- Carriage and ball nut of a linear axis. Datum: x from its middle, y from the centreline, z from the bed.
- Rail: channel 44 wide, floor at z = 7, screw heads to z = 7.3; tracks for 4 mm balls at y = ±21, z = 15.
- Screw: 12 mm, at z = 22, lead 10 right-handed; 2.381 balls on a 12.4 circle.
- End caps: M2.5 screws at y = ±17.8, z = 24.3. They turn the guide balls back at y = ±14, z = 15.
- Nut returns: one moulded piece at each end, 5.4 wide and 15.3 deep, leads the nut balls to a way 9.8 below the screw axis.
- Ball retainers: strips 1.6 thick at y = ±21, under and over each row of guide balls, from z = 9 to 21. They keep the balls in the block when it is off the rail.
- Table: sits at z = 32; four M5 screws at x, y = ±15, reaching 6 in.
- Loads: 300 N down and 540 N along x at z = 47 in normal use; about 117 N m in pitch in a crash.
- Length: 53 at most, for 210 of travel on the 300 rail. 1,200 a year.

Balls need a skin near 60 HRC and the threads need tough steel, so 16MnCr5 is carburised with its threads kept soft. It is milled from bar and bored first; the guide tracks are then ground true to the nut's bore, and all tracks lapped.

At 53 long, each track holds 13 balls. Thrust 25 above the screw tips the block with 13.5 N m. With the end balls unloaded by the crowned mouths, the worst one carries about 87 N, preload apart. The tracks should bear about 60 N m, so a crash may dent them.

The section is 43 wide above the rail. Between the rail's walls, rebates for the ball retainers narrow it to 40.3, 1.85 clear of each wall, with its underside at z = 8. The top is 41 wide, which leaves 20.5 - 17.5 = 3 mm beside each M5 thread.

Guide balls run back through 4.4 holes, and nut balls through a 2.6 hole under the 13 bore. The block is the same from either end.

The middle of the nut track is hard to quench; its hardness must be measured on the first piece.

CAD program (CadQuery, mm):

```python
"""Block. Guide carriage and ball nut in one; it is the same from either end."""

from math import acos, atan, cos, degrees, pi, radians, sin, sqrt, tan
import cadquery as cq

AXIS_Z = 22
LEAD_IN = 0.3
M2_5, M5 = 2.5, 5
PITCH = {M2_5: 0.45, M5: 0.8}
GUIDE_BALL = 4
TRACK_Y, TRACK_Z, TRACK_ARC = 21, 15, 2.16
ROOT_RELIEF_W, ROOT_RELIEF_DEPTH = 1.6, 2.2  # from the ball's centre; it frees the wheel and holds grease
BLOCK_MOUTH = ((0.3, 0), (0.05, 1), (-0.03, 4))  # a lead-in, then a crown that loads each ball gradually
TURN_R, BALL_WAY_D = 3.5, 4.4
TURN_Y = TRACK_Y - TURN_R
RETURN_Y = TURN_Y - TURN_R
LEAD = 10
NUT_BALL = 2.381
BALL_CIRCLE_R, GROOVE_ARC = 6.2, 1.3
BLOCK_L, BLOCK_W = 53, 43
BLOCK_TOP_W = 41  # wider than the caps' tops, for the wall beside the saddle screws' threads
BLOCK_BOTTOM, SHOULDER_Z, BLOCK_TOP = 8, 25, 32
REBATE_Y = 20.15
MOUNT_PITCH, MOUNT_DEPTH = 30, 8
NUT_BORE = 13
CAP_SCREW_Y, CAP_SCREW_Z, CAP_SCREW_DEPTH = 17.8, 24.3, 4.5
SPIGOT_D, SPIGOT_L, SPIGOT_PLAY = 6.2, 1, 0.2
NUT_RETURN_R = 9.8
NUT_WAY_D = 2.6
POCKET_W, POCKET_DEPTH, HEAD_SEAT_DEPTH, POCKET_ROOT_R, POCKET_PLAY = 5.4, 15.3, 3, 0.38, 0.05
LEAD_ANGLE = degrees(atan(LEAD / (2 * pi * BALL_CIRCLE_R)))
EXIT_ANGLE = degrees(acos(BALL_CIRCLE_R / NUT_RETURN_R))
TANGENT_L = NUT_RETURN_R * sin(radians(EXIT_ANGLE))
POCKET_Y = NUT_WAY_D / 2 + POCKET_PLAY - POCKET_W / 2
POCKET_X, HEAD_X = (-NUT_WAY_D / 2, TANGENT_L), (-NUT_WAY_D / 2, 2 * TANGENT_L + NUT_WAY_D / 2)
NEST_PLAY = 0.1
RETAINER_Z = 9
SIDES = (1, -1)
CAP_SCREWS = [(s * CAP_SCREW_Y, CAP_SCREW_Z) for s in SIDES]
TRACKS = [(s * TRACK_Y, TRACK_Z) for s in SIDES]
REBATE_TOP = 2 * TRACK_Z - RETAINER_Z + NEST_PLAY
RETURN_HOLES = [(s * RETURN_Y, TRACK_Z) for s in SIDES]
NUT_POCKET = cq.Plane(
    (BLOCK_L / 2 - POCKET_DEPTH, 0, AXIS_Z - NUT_RETURN_R),
    (0, -cos(radians(EXIT_ANGLE)), sin(radians(EXIT_ANGLE))),
    (1, 0, 0),
)


def drill_depth(size, depth):
    """How deep the tap drill goes for a blind thread."""
    return depth + 2.5 * PITCH[size]


def turned(*corners):
    """A solid of revolution about z from its (radius, z) corners."""
    return cq.Workplane("XZ").polyline(corners).close().revolve(360, (0, 0), (0, 1)).val()


def tapped_hole(size, depth):
    """A blind threaded hole that ends in the drill's point."""
    r, drilled = (size - PITCH[size]) / 2, drill_depth(size, depth)
    return turned(
        (0, 0), (size / 2, 0), (size / 2, -depth), (r, -depth), (r, -drilled), (0, -drilled - r / tan(radians(59)))
    )


def track_mouth(mouth):
    return turned((0, 0), *[(GUIDE_BALL / 2 + wider, -depth) for wider, depth in mouth], (0, -mouth[-1][1]))


def arch_shift(arc, ball):
    """How far the centre of a flank lies behind and beside the ball's, so that they touch at 45 degrees."""
    return (arc - ball / 2) * cos(radians(45))


def pointed_arch(workplane, arc, ball):
    """A ball groove about the ball's centre, with its point to +x."""
    shift = arch_shift(arc, ball)
    half = sqrt(arc**2 - shift**2)
    return (
        workplane.moveTo(-half - shift, 0)
        .threePointArc((-shift, arc - shift), (half - shift, 0))
        .threePointArc((-shift, shift - arc), (-half - shift, 0))
        .close()
    )


def guide_track():
    return (
        pointed_arch(cq.Workplane("YZ", origin=(0, -TRACK_Y, TRACK_Z)), TRACK_ARC, GUIDE_BALL)
        .extrude(BLOCK_L / 2, both=True)
        .moveTo(ROOT_RELIEF_DEPTH / 2, 0)
        .rect(ROOT_RELIEF_DEPTH, ROOT_RELIEF_W)
        .extrude(BLOCK_L / 2, both=True)
    )


def groove_turn():
    """One turn of the nut's ball groove, swept square to the balls' right-handed helix about z."""
    section = cq.Plane((BALL_CIRCLE_R, 0, 0), (1, 0, 0), (0, cos(radians(LEAD_ANGLE)), sin(radians(LEAD_ANGLE))))
    path = cq.Wire.makeHelix(LEAD, LEAD, BALL_CIRCLE_R)
    return pointed_arch(cq.Workplane(section), GROOVE_ARC, NUT_BALL).sweep(path, isFrenet=True).val()


def block_outline(top, top_w):
    """The corners (y, z) of the section."""
    low, high = BLOCK_W / 2, top_w / 2
    half = [(low, BLOCK_BOTTOM), (low, SHOULDER_Z), (high, SHOULDER_Z + low - high), (high, top)]
    return half + [(-y, z) for y, z in reversed(half)]


def pocket_slot(ends, depth):
    """A slot that reaches down from the pocket's mouth."""
    return (
        cq.Workplane(NUT_POCKET)
        .workplane(offset=POCKET_DEPTH - depth)
        .moveTo(sum(ends) / 2, POCKET_Y)
        .slot2D(ends[1] - ends[0] + POCKET_W, POCKET_W)
        .extrude(depth)
    )


def nut_pocket():
    """The pocket for a nut return. Its outer wall closes the ball way, and its round end eases the balls into the track; the head's seat spans the bore."""
    return (
        pocket_slot(POCKET_X, POCKET_DEPTH)
        .faces("<X")
        .edges()
        .fillet(POCKET_ROOT_R)
        .union(pocket_slot(HEAD_X, HEAD_SEAT_DEPTH))
    )


track, turn, pocket, turns = guide_track(), groove_turn(), nut_pocket(), int(BLOCK_L / 2 / LEAD) + 1
rebates = (
    cq.Workplane("XY")
    .pushPoints([(0, s * (REBATE_Y + GUIDE_BALL / 2)) for s in SIDES])
    .box(BLOCK_L, GUIDE_BALL, REBATE_TOP, centered=(True, True, False))
)

block = (
    cq.Workplane("YZ")
    .polyline(block_outline(BLOCK_TOP, BLOCK_TOP_W))
    .close()
    .pushPoints(RETURN_HOLES)
    .circle(BALL_WAY_D / 2)
    .moveTo(0, AXIS_Z - NUT_RETURN_R)
    .circle(NUT_WAY_D / 2)
    .moveTo(0, AXIS_Z)
    .circle(NUT_BORE / 2)
    .extrude(BLOCK_L / 2, both=True)
    .faces(">Z")
    .edges()
    .chamfer(LEAD_IN)
    .cut(track)
    .cut(track.mirror("XZ"))
    .cut(rebates)
)

for n in range(-turns, turns):
    place = cq.Location(cq.Plane((n * LEAD, 0, AXIS_Z), (0, 0, 1), (1, 0, 0)))
    block = block.cut(cq.Workplane(obj=turn.moved(place)))

block = block.cut(pocket).cut(pocket.rotate((0, 0, 0), (0, 0, 1), 180))

cap_thread = tapped_hole(M2_5, CAP_SCREW_DEPTH)
mouth = track_mouth(BLOCK_MOUTH)
for way in SIDES:
    end = cq.Workplane(cq.Plane((way * BLOCK_L / 2, 0, 0), (0, way, 0), (way, 0, 0)))
    block = (
        block.copyWorkplane(end)
        .pushPoints(RETURN_HOLES)
        .hole(SPIGOT_D + SPIGOT_PLAY, SPIGOT_L + SPIGOT_PLAY)
        .pushPoints(CAP_SCREWS)
        .cutEach(lambda loc: cap_thread.moved(loc), True)
        .pushPoints(TRACKS)
        .cutEach(lambda loc: mouth.moved(loc), True)
    )

mount_thread = tapped_hole(M5, MOUNT_DEPTH)
block = (
    block.copyWorkplane(cq.Workplane("XY", origin=(0, 0, BLOCK_TOP)))
    .rarray(MOUNT_PITCH, MOUNT_PITCH, 2, 2)
    .cutEach(lambda loc: mount_thread.moved(loc), True)
)

result = block
```
